- Upper housing of a lithium-ion pack in a robotic mower; with a shallow tray below, it encloses 24 cells.
- Datum: the tray's rim, z 0, at the pack's middle; x forward, y left. The rim is 92 (x) × 132 (y), corners R13.
- Cell holder inside: 84.5 × 124.5, corners R11.5, up to z 49.5. It should be steadied sideways.
- On top of the cells: a protection board, 60 × 100, between foam pads that end at z 63.8 and need light pressure.
- Four 4.2 mm screws at (±20, ±73) pass through this part and the tray's lugs into the chassis.
- This part is glued to the tray's rim before the pack goes into the mower.
- Lead 7 mm across leaves upwards at (−17, −14) through a grommet for a 10 mm hole in a 2.7 mm wall.
- Other leads cross above z 69.
- Pack 1.6 kg, jolts of 3 g. The plastic must put itself out after a flame.
- 60,000 a year.

Cells call for a housing that doesn't feed a fire, so the material is flame-retardant PC-ABS, V0 grade. A deep lid without undercuts is a simple two-part mould.

The walls are 2.7 mm, the thickness that the grommet wants, and 3.2 mm only where the ceiling presses on the foam. They stand on the tray's outline and draw in by 1 degree. At z 49.5 the room inside has shrunk to 84.8 × 124.8 mm, which leaves less than 0.2 mm a side around the cell holder. The draft that the mould needs thus also steadies the cells. The ceiling is at z 63.8, and the outside ends at z 66.5, under the crossing leads. A flat ceiling would only touch the upper foam pad, and the light pressure that the board needs would be missing. Over the pad, which is 36 × 100 mm with its middle at x 10, the ceiling therefore has a land 0.5 mm deep, so that the lid squeezes the foam by 0.5 mm. Beside the land the ceiling stays up, because the grommet's inner lip needs the room above the board. The lid is held down against the foam until the glue on the rim has set.

Four lugs, 3 mm thick, lie on the tray's lugs, so the same screws hold both parts down. The glue on the rim closes the pack, which thus stays shut when it is unscrewed from the mower. A 3 g jolt is 1.6 × 9.81 × 3 = 47 N, about 12 N per screw. Two shallow outside ribs stiffen each end wall between its lugs.

CAD program (CadQuery, mm):

```python
"""Battery case. Heights count from the ground under the mower: the tray's rim, z 0 in the brief, is at z = 119 here."""

import math
import cadquery as cq

DRAFT = 1  # degrees, on every moulded wall
SIDES = (1, -1)  # left, right
CLEAR = {2.9: 3.3, 3.5: 3.9, 4.2: 4.6, 3: 3.4, 4: 4.5}

CELL_L = 65
BATTERY, BATTERY_WALL, CELL_Z, LINK_T, PAD_T, PROTECTION = (92, 132, 13), 2.7, 108.5, 0.3, 1.5, (60, 100, 6)
CELL_TOP = CELL_Z + CELL_L
BATTERY_TOP = CELL_TOP + LINK_T + PROTECTION[2] + 2 * PAD_T + BATTERY_WALL
PAD_LAND, PAD_SQUEEZE = (36, 100, 3), 0.5  # the upper foam pad's outline, and how far the ceiling presses into it
PAD_AT = (10, 0)
BATTERY_LEAD_HOLE = 10
BATTERY_LUG_Z, BATTERY_LEAD = 116, (-17, -14)
BATTERY_SCREWS = [(x, s * 73) for x in (-20, 20) for s in SIDES]


def prism(size, z0, z1, draft=DRAFT, inset=0, at=(0, 0)):
    """An outline (length, width, corner radius) at z0 drawn to z1, narrowing by its draft on the way."""
    length, width, radius = size
    outline = cq.Sketch().rect(length - 2 * inset, width - 2 * inset)
    if radius:
        outline = outline.vertices().fillet(radius - inset)
    return cq.Workplane("XY", origin=(at[0], at[1], z0)).placeSketch(outline).extrude(z1 - z0, taper=draft)


joint = BATTERY_LUG_Z + 3
case = prism(BATTERY, joint, BATTERY_TOP)

for x, y in BATTERY_SCREWS:
    case = case.union(prism((15, 17, 5), joint, joint + 3, 3, at=(x, y - math.copysign(1.5, y))))
screw_holes = (
    cq.Workplane("XY", origin=(0, 0, joint - 1))
    .pushPoints(BATTERY_SCREWS)
    .circle(CLEAR[4.2] / 2)
    .extrude(10)
)
case = case.cut(screw_holes)

for x in (-8, 8):
    rib = prism((1.8, 2 * 67.4, 0), joint, BATTERY_TOP - 4, 0.5, at=(x, 0))
    case = case.union(rib.intersect(prism((100, 135, 0), joint, BATTERY_TOP)))

case = case.cut(prism(BATTERY, joint - 1, BATTERY_TOP - BATTERY_WALL, DRAFT, BATTERY_WALL))
lead_hole = (
    cq.Workplane("XY", origin=(*BATTERY_LEAD, BATTERY_TOP - 4))
    .circle(BATTERY_LEAD_HOLE / 2)
    .extrude(5)
)
case = case.cut(lead_hole)

# land on the ceiling, over the pad only
case = case.union(prism(PAD_LAND, BATTERY_TOP - 1, BATTERY_TOP - BATTERY_WALL - PAD_SQUEEZE, at=PAD_AT))

result = case
```
